A piston with lip seals of 63.5 mm and a PTFE wear band runs 85 mm back and forth in this cylinder tube, at up to 7 bar and on filtered air. Two end blocks stand 110 mm apart, and each takes the tube in a round seat 70.2 mm wide and 3 mm deep, with a 64 × 1.5 O-ring in a groove 63.5 to 67.5 mm across in the seat's floor; tie rods press the blocks together with about 25 kN. The piston is pushed in from one end with its seals on. The tube is exposed to weld spatter; 2,400 a year.

Drawn 6061-T6 tube comes close to size, so a length of it only needs facing to 116 mm, the distance between the two seats' floors, and finishing inside.

The outside is 70 mm, a free fit in the seats, which leaves a 3.25 mm wall. Pressure hardly loads it: 0.7 × 63.5 / 6.5 is 7 MPa. The tie rods load it more: 25 kN gives about 110 MPa where the end faces bear outside the groove, which 6061-T6 stands.

Seals running on bare aluminium would soon score it. The bore is therefore honed, hard-anodised and polished to Ra 0.3. Each end opens by 0.4 mm in radius over 1.4 mm, a slim cone that folds the seal lips inward as the piston goes in. It still leaves a flat end face for the O-ring. Both ends are alike, so the tube can't be fitted the wrong way round. The outer edges are broken 0.2 mm.

CAD program (build123d, mm):

```python
"""Tube."""

from build123d import *

BORE, TUBE_D, TUBE_SHOWN, TUBE_EDGE = 63.5, 70, 110, 0.2
TUBE_LEAD = (0.4, 1.4)                                      # lead-in for the piston's seals
TUBE_SEAT = 3
TUBE_L = TUBE_SHOWN + 2 * TUBE_SEAT


def outline(corners, plane=Plane.XY):
    """A polygon from corners (x, y) or (x, y, radius)."""
    with BuildSketch(plane) as sketch:
        Polygon(*[corner[:2] for corner in corners], align=None)
        for x, y, *radius in corners:
            if radius and radius[0]:
                fillet(sketch.vertices().sort_by_distance((x, y, 0))[0], radius[0])
    return sketch.sketch


def section(*points):
    """Half section (radius, z) of a round piece."""
    return outline(points, Plane.XZ)


bore, outside, (taper, lead) = BORE / 2, TUBE_D / 2, TUBE_LEAD
end = [(bore, lead), (bore + taper, 0), (outside - TUBE_EDGE, 0), (outside, TUBE_EDGE)]
with BuildPart() as tube:
    revolve(section(*end, *[(x, TUBE_L - z) for x, z in reversed(end)]), Axis.Z)

result = tube.part
```
